On a robot joint's Ø25 mm motor shaft, which is made Ø25.01 where bearing and seat are pressed on, a stack of brake discs is pushed by a 160 N spring toward the rear ball bearing and needs a firm, square seat that turns with the shaft. Measured from the bearing's face, the seat may touch only the bearing's inner ring, which ends at Ø28.8, and must pass through a fixed housing lip of Ø33 that is 1.5 mm high; the first brake disc, Ø38, then has to clear that lip. The shaft turns at up to 3,030 rpm, and 12,000 joints a year need one.

The brake stack is wider than the bearing's inner ring, so the piece is a small stepped ring: narrow below, wide above. It is turned from 11SMnPb30, which cuts cleanly.

The foot is Ø27.8 and so stays on the inner ring. Above it a cone widens to Ø31.8, which gives the brake disc a broader seat and leaves 0.6 mm to the housing lip.

The ring is 2 mm high. That lifts the first disc 0.5 mm over the 1.5 mm lip.

The bore is Ø24.97, 0.04 mm under the shaft's Ø25.01, so the ring is pressed on and stays square. The press fit doesn't have to hold the spring: the 160 N passes through the ring into the bearing's inner ring. A small chamfer at the foot starts it on the shaft.

CAD program (FreeCAD, mm):

```python
"""Large locking ring."""

import FreeCAD as App
import Part
from FreeCAD import Vector

PRESS = 0.015
BEARING = (25, 37, 7)
LOCK_RING = 2

seat = BEARING[1] / 2
bore, r = BEARING[0] / 2 - PRESS, seat - 2 - 0.6

points = [(bore + 1.4, 0), (bore + 1.4, LOCK_RING - 1.5), (r, LOCK_RING - 0.8), (r, LOCK_RING),
          (bore, LOCK_RING), (bore, 0.3), (bore + 0.3, 0)]

profile = Part.Face(Part.makePolygon([Vector(x, 0, z) for x, z in points + points[:1]]))

result = profile.revolve(Vector(0, 0, 0), Vector(0, 0, 1), 360)
Part.show(result)
```
